This plate is the floor of a quadcopter's body, and the landing legs hang from it. Datum: its centre, X to the nose.

- Four arms, 8 mm thick, stand on it at 60° to X. Each has a tab 16 x 8 mm, 1.6 mm high, centred at (±64.6, ±41.5).
- M3 posts above: (±68, ±26.5), (±54.5, ±40), (±20.5, ±18). M3 posts below: (±48, ±32).
- Leg sockets below, centred at (0, ±42), flanges 40 along X by 44 mm, M2.5 on a 32 mm square.
- A circuit board, M3 on a 30.5 mm square at the centre.
- The battery lead comes up from below.

Landing puts 24 N upward on each skid, at y = ±111, or 48 N on one. Each arm root pushes or pulls 60 N in the plate's plane. Outdoor use, 2,000 a year.

The legs decide the material. With 48 N on one skid, 91 mm outboard of the flange's inner edge, the moment is 4.4 N m. If only the 40 mm beside the flange carried it, 1.52 mm sheet, about as thick as the tabs are high, would see 4,380/(40 x 1.52²/6) = 284 MPa. That rules out phenolic laminate, which breaks at 100 to 150, and leaves glass-epoxy, at about 350, little in hand; 7075-T6 yields at about 500.

The plate is drilled and routed from one side, then anodised dark grey. The arm slots are 0.04 mm larger than the tabs, and their corners are relieved into the ends so that the flanks bear on the whole 16 mm. Along the flanges' inner edges the sheet stays whole but for screw holes, because the legs bend it there. Windows toward nose and tail, slots and a ring of small openings take out weight and let the battery lead through. The windows' corners have at least 1.3 mm radius for the cutter.

The model, in CadQuery:

```python
"""Lower plate."""

import cadquery as cq
import math

WHEELBASE = 450
MOTOR_BEARING = 51  # of a rotor axis from the centre, against X
ARM_ANGLE = 60  # of an arm, against X
MOTOR_X = WHEELBASE / 2 * math.cos(math.radians(MOTOR_BEARING))
MOTOR_Y = WHEELBASE / 2 * math.sin(math.radians(MOTOR_BEARING))
M3_CLEAR, M25_CLEAR, M2_CLEAR = 3.2, 2.8, 2.2
CORNER_R = 1.3  # least inside radius of outlines and windows
TAB_PLAY = 0.04  # of a tab in its slot, along and across
RELIEF_R = 0.9  # at the corners of a tab's slot
LAYER_T = 4
ARM_T = 2 * LAYER_T
ROOT_TAB_AT, ROOT_TAB_L = -154, 16
LOWER_T = 1.52  # the nearest stock sheet for the lower plate
SIDE_Y, PAD_Y, PAD_X = 62, 64, 20
NOTCH_R = 3  # between an arm's lobe and the nose or tail
NOSE = [(88, 0, 6), (100, 16, 14), (94, 35, 12), (73, 35, NOTCH_R)]  # x, y, corner radius
SHOULDER = [(81, 49.5, 3), (66, 58.5, 5), (55, 48, 9), (42, SIDE_Y, 9), (PAD_X + 1, SIDE_Y, 2), (PAD_X - 1, PAD_Y, 2)]
TAIL_X, TAIL_R, TAIL_NOTCH = -42, 42.5, (-70, 29.5)
ROOT_POSTS = [(68, 26.5), (54.5, 40)]
STACK = 30.5  # flight controller and power board pattern, M3
HATCH_POST = (20.5, 18)  # set out along X, so that the 30.5 pattern stays free
STRAP_W = 3.4
TAIL_SLOTS_X, TAIL_SLOT_L = (-59.5, -66.5), 34
TIE_SLOT_X, TIE_SLOT_Y, TIE_SLOT_L = -73.5, 11.5, 12
NOSE_HOLE_X, NOSE_HOLE_D = 73, 6
HUB_HOLE_D, PENTAGON_AT, PENTAGON_R = 10, 12.5, 5.3
CRESCENT_R, CRESCENT_W, CRESCENT_ARC = 28.5, 4.6, 52
SIDE_WINDOW_X, SIDE_WINDOW = 41, (6.5, 14)
BOARD_HOLES = (37.5, 17.5)
PLUG_HOLES = (43.5, 12)
GILLS, GILL, GILL_ANGLE = [(25 + 6.5 * k, 32.5 + 2.3 * k) for k in range(3)], (22, 4), -66
NOSE_SLOT_X, NOSE_SLOT_L, NOSE_SLOTS = 55.5, 13, [(0, 9), (11, STRAP_W), (-11, STRAP_W), (19, STRAP_W), (-19, STRAP_W)]  # y, width
LEG_HOLE_D = 15
TRAY_POST = (48, 32)
SOCKET_Y, SOCKET_PITCH = 42, 32
QUADRANTS = [(1, 1), (-1, 1), (-1, -1), (1, -1)]


def four(*points):
    """Each point with its mirror images about both axes."""
    return [(sx * x, sy * y) for x, y in points for sx, sy in QUADRANTS]


def arm_places():
    """The four rotor axes in plan, X pointing out along the arm."""
    angles = (ARM_ANGLE, 180 - ARM_ANGLE, 180 + ARM_ANGLE, -ARM_ANGLE)
    return [cq.Location((x, y, 0), (0, 0, 1), a) for (x, y), a in zip(four((MOTOR_X, MOTOR_Y)), angles)]


def rounded(corners):
    """A plate through corners (x, y, radius)."""
    shape = cq.Workplane("XY").polyline([c[:2] for c in corners]).close().extrude(LOWER_T)
    for x, y, radius in corners:
        if radius:
            shape = shape.edges("|Z").edges(cq.selectors.NearestToPointSelector((x, y, 0))).fillet(radius)
    return shape


def windows(points, length, width):
    """Cutters for rectangular windows with rounded corners, centred on the points."""
    return cq.Workplane("XY").pushPoints(points).rect(length, width).extrude(LOWER_T).edges("|Z").fillet(CORNER_R)


def tab_slot(length):
    """The slot for a tab of the arm. Its corners are relieved into the ends, so that the flanks bear over their whole length."""
    x, y = (length + TAB_PLAY) / 2, (ARM_T + TAB_PLAY) / 2
    return (
        cq.Workplane("XY")
        .moveTo(-x, y)
        .lineTo(x, y)
        .threePointArc((x + RELIEF_R, y - RELIEF_R), (x, y - 2 * RELIEF_R))
        .lineTo(x, -y + 2 * RELIEF_R)
        .threePointArc((x + RELIEF_R, -y + RELIEF_R), (x, -y))
        .lineTo(-x, -y)
        .threePointArc((-x - RELIEF_R, -y + RELIEF_R), (-x, -y + 2 * RELIEF_R))
        .lineTo(-x, y - 2 * RELIEF_R)
        .threePointArc((-x - RELIEF_R, y - RELIEF_R), (-x, y))
        .close()
        .extrude(LOWER_T)
    )


def centre_blank():
    """The outline with the arm slots, the holes for the posts beside the arms, the tail's slots and the nose's round hole."""
    side = NOSE + SHOULDER + [(-x, y, r) for x, y, r in reversed(SHOULDER)] + [(*TAIL_NOTCH, 0)]
    blank = rounded(side + [(x, -y, r) for x, y, r in reversed(side[1:])])
    blank = blank.union(cq.Workplane("XY").moveTo(TAIL_X, 0).circle(TAIL_R).extrude(LOWER_T))
    for s in (1, -1):
        notch = cq.selectors.NearestToPointSelector((TAIL_NOTCH[0], s * TAIL_NOTCH[1], 0))
        blank = blank.edges("|Z").edges(notch).fillet(NOTCH_R)
    slot = tab_slot(ROOT_TAB_L).val()
    for place in arm_places():
        blank = blank.cut(cq.Workplane(obj=slot.moved(place * cq.Location((ROOT_TAB_AT, 0, 0)))))
    return (
        blank.pushPoints(four(*ROOT_POSTS))
        .circle(M3_CLEAR / 2)
        .cutThruAll()
        .cut(windows([(x, 0) for x in TAIL_SLOTS_X], STRAP_W, TAIL_SLOT_L))
        .cut(windows([(TIE_SLOT_X, TIE_SLOT_Y), (TIE_SLOT_X, -TIE_SLOT_Y)], STRAP_W, TIE_SLOT_L))
        .pushPoints([(NOSE_HOLE_X, 0)])
        .circle(NOSE_HOLE_D / 2)
        .cutThruAll()
    )


def crescent():
    """The cutter for the curved slot on the +X side of the hub."""
    inner, outer = CRESCENT_R - CRESCENT_W / 2, CRESCENT_R + CRESCENT_W / 2
    c, s = math.cos(math.radians(CRESCENT_ARC / 2)), math.sin(math.radians(CRESCENT_ARC / 2))
    return (
        cq.Workplane("XY")
        .moveTo(outer * c, -outer * s)
        .threePointArc((outer, 0), (outer * c, outer * s))
        .tangentArcPoint((inner * c, inner * s), relative=False)
        .threePointArc((inner, 0), (inner * c, -inner * s))
        .tangentArcPoint((outer * c, -outer * s), relative=False)
        .close()
        .extrude(LOWER_T)
    )


plate = centre_blank().pushPoints([(0, 0)]).circle(HUB_HOLE_D / 2).cutThruAll()

# pentagons around the hub, each with a corner towards it
pentagon = (
    cq.Workplane("XY", origin=(-PENTAGON_AT, 0, 0))
    .polygon(5, 2 * PENTAGON_R)
    .extrude(LOWER_T)
    .edges("|Z")
    .fillet(CORNER_R)
)
for k in range(5):
    plate = plate.cut(pentagon.rotate((0, 0, 0), (0, 0, 1), 72 * k - 90))

plate = plate.cut(crescent()).cut(crescent().rotate((0, 0, 0), (0, 0, 1), 180))
plate = plate.cut(windows([(SIDE_WINDOW_X, 0), (-SIDE_WINDOW_X, 0)], *SIDE_WINDOW))
for s in (1, -1):
    gills = [(x, y) for x, y in four(*GILLS) if s * x * y > 0]
    plate = plate.pushPoints(gills).slot2D(*GILL, s * GILL_ANGLE).cutThruAll()
for y, width in NOSE_SLOTS:
    plate = plate.cut(windows([(NOSE_SLOT_X, y)], NOSE_SLOT_L, width))

plate = (
    plate.pushPoints(four((STACK / 2, STACK / 2), HATCH_POST, TRAY_POST, BOARD_HOLES))
    .circle(M3_CLEAR / 2)
    .cutThruAll()
    .pushPoints([PLUG_HOLES, (PLUG_HOLES[0], -PLUG_HOLES[1])])
    .circle(M2_CLEAR / 2)
    .cutThruAll()
    .pushPoints([(0, SOCKET_Y), (0, -SOCKET_Y)])
    .circle(LEG_HOLE_D / 2)
    .cutThruAll()
    .pushPoints(four((SOCKET_PITCH / 2, SOCKET_Y - SOCKET_PITCH / 2), (SOCKET_PITCH / 2, SOCKET_Y + SOCKET_PITCH / 2)))
    .circle(M25_CLEAR / 2)
    .cutThruAll()
)

result = plate
```
